Pilots add a small action camera on top of the drone's nose, and this is its mount. Work from the point midway between two nose pillars, on the upper deck's top face, with the nose toward −y. The pillars are tapped M2 and stand at (±12.2, 0) under the deck. Ahead of the deck, two soft side walls 20 mm apart rise from z 0 at y −3.2 to z 3 at y −6.9, and stay level to y −15.4. The camera weighs up to 50 g and hangs by two 3 mm fingers on an M3 cross bolt; it must tilt by hand, and a hard landing loads it with 8 N. A battery pad begins at y 10.8, and nothing may stand higher than 19 mm. The mount should yield in a crash. Yearly quantity: 2,000.

A mount that yields and springs back saves the camera, so it is moulded in TPU, upright, with one slide for the cross hole.

Three lugs, each 2.6 mm thick at the bolt, leave two gaps of 3.3 mm for the 3 mm fingers. Tightening the bolt closes the 0.3 mm of play and sets the friction for tilt. The 3.3 mm hole lies 9.7 mm up, which leaves nearly 6 mm from the bolt's axis to the base for the fingers' ends to swing. Coves of 3.2 mm radius carry the outer lugs into the base, where bending is greatest.

The underside follows the deck and the rising side walls, so the wings rest on both. Between the walls a visor fits with 0.3 mm play a side. The two pillar screws clamp 1.6 mm of TPU in 4 mm seats. The lugs end 14 mm up, inside the limit.

The model, in CadQuery:

```python
"""Camera base."""

import math
import cadquery as cq

PLATE_T = 2
POST_L = 20
M2_HOLE = 2.2
PLAY = 0.3  # a side, where a fitting stands clear
SLIGHT_DRAFT = 0.5


def slope(degrees):
    return math.tan(math.radians(degrees))


def pair(x, y):
    return [(x, y), (-x, y)]


def both_sides(half):
    """A +x half that runs from front to rear, and its mirror image."""
    return half + [(-x, y, r) for x, y, r in reversed(half) if x]


NOSE_PILLAR = (12.2, -40)
SINK_D = 4
CAMERA_W = 20  # between the side walls
CHEEK_TOP = 25
CHEEK_SEAT = [(-15.4, CHEEK_TOP, 0), (-6.9, CHEEK_TOP, 0), (-3.2, POST_L + PLATE_T, 0)]
BASE_PLAN = both_sides([(0, -12.5, 0), (10, -15.4, 0), (16.3, -15.4, 0), (16.1, -13.3, 3), (14.5, -10.2, 4), (15.4, 1, 6), (13, 6.5, 1)])
BASE_SEAT = [(y, z - POST_L - PLATE_T, r) for y, z, r in CHEEK_SEAT]
BASE_RIDGE = [(-10.2, 6.3, 1.5), (-15.4, 3.6, 0)]
BASE_WING = [*BASE_SEAT, (6.5, 0, 0), (6.5, 2.2, 0), (-3.2, 2.2, 5), *BASE_RIDGE]
BASE_VALLEY = [(6.5, 2.6, 0), (-3, 2.8, 8)]
BASE_MIDDLE = [(-15.4, 2.6, 0), (-11.7, 3, 0), (-8, 3, 0), BASE_SEAT[-1], (6.5, 0, 0), *BASE_VALLEY, *BASE_RIDGE]
BASE_T = 1.6  # under the screws' heads
LUG_T, LUG_GAP, LUG_R, LUG_HOLE = 2.6, 3.3, 4.3, 3.3  # mini action-camera mount: two 3 mm fingers on an M3 bolt
LUG_AXIS = (-3.6, 9.7)
LUG_FOOT = [(-10.8, 5.2, 0), (-7.9, 6.4, 2), (-7.8, 9.7, 0), (0.2, 11.5, 0), (3.2, 5.2, 6), (6.4, 2.3, 0), (-5, 2.3, 0)]
LUG_BLEND, LUG_BLEND_AT, LUG_BLEND_W = 3.2, 3, 2.4  # radius, centre and width of the cove by which the outer lugs flow into the base


def outline(corners):
    """A face with straight sides and rounded corners."""
    points = [c[:2] for c in corners]
    face = cq.Sketch().polygon([*points, points[0]])
    for x, y, r in corners:
        if r:
            face = face.vertices(cq.selectors.NearestToPointSelector((x, y, 0))).fillet(r).reset()
    return face


pitch, half = LUG_T + LUG_GAP, 1.5 * LUG_T + LUG_GAP
wider = LUG_AXIS[1] * slope(SLIGHT_DRAFT)  # at the foot; the lugs have their size at the bolt

# a cove on each side, swept along the base's top
valley = [cq.Vector(0, y, z) for y, z, _ in (*BASE_VALLEY, BASE_RIDGE[0])]
cove = (
    cq.Sketch()
    .push([(0, LUG_BLEND_W / 2 - LUG_T / 4)])
    .rect(2 * (half + LUG_BLEND_W), LUG_BLEND_W + LUG_T / 2)
    .reset()
    .push(pair(half + LUG_BLEND_AT, LUG_BLEND_AT))
    .circle(LUG_BLEND, mode="s")
    .reset()
)
coves = (
    cq.Workplane(cq.Plane(origin=valley[0], xDir=(1, 0, 0), normal=valley[1] - valley[0]))
    .placeSketch(cove)
    .sweep(cq.Wire.makePolygon(valley).fillet(BASE_VALLEY[1][2]), transition="transformed")
)
lug_side = (
    cq.Workplane("YZ")
    .placeSketch(outline(LUG_FOOT))
    .extrude(CAMERA_W, both=True)
    .moveTo(*LUG_AXIS)
    .circle(LUG_R)
    .extrude(CAMERA_W, both=True)
)
gaps = (
    cq.Workplane("XY")
    .pushPoints(pair(pitch / 2, 0))
    .rect(LUG_GAP - 2 * wider, 2 * CAMERA_W)
    .extrude(CAMERA_W, taper=-SLIGHT_DRAFT)
)
lugs = (
    cq.Workplane("XY")
    .rect(2 * (half + wider), 2 * CAMERA_W)
    .extrude(CAMERA_W, taper=SLIGHT_DRAFT)
    .union(coves)
    .intersect(lug_side)
    .cut(gaps)
)

# wings on the cheeks (the side walls), visor between them
base = (
    cq.Workplane("YZ")
    .placeSketch(outline(BASE_WING))
    .extrude(CAMERA_W, both=True)
    .cut(cq.Workplane("XY").box(CAMERA_W - 2 * PLAY, 2 * CAMERA_W, CAMERA_W))
    .union(cq.Workplane("YZ").placeSketch(outline(BASE_MIDDLE)).extrude(CAMERA_W / 2 - PLAY, both=True))
    .intersect(cq.Workplane("XY").placeSketch(outline(BASE_PLAN)).extrude(CAMERA_W, both=True))
)

# three lugs
base = base.union(lugs).cut(
    cq.Workplane("YZ").moveTo(*LUG_AXIS).circle(LUG_HOLE / 2).extrude(CAMERA_W, both=True)
)

# screw seats
screws = pair(NOSE_PILLAR[0], 0)
base = base.cut(
    cq.Workplane("XY", origin=(0, 0, BASE_T)).pushPoints(screws).circle(SINK_D / 2).extrude(LUG_R)
).cut(
    cq.Workplane("XY").pushPoints(screws).circle(M2_HOLE / 2).extrude(CAMERA_W, both=True)
)

result = base
```
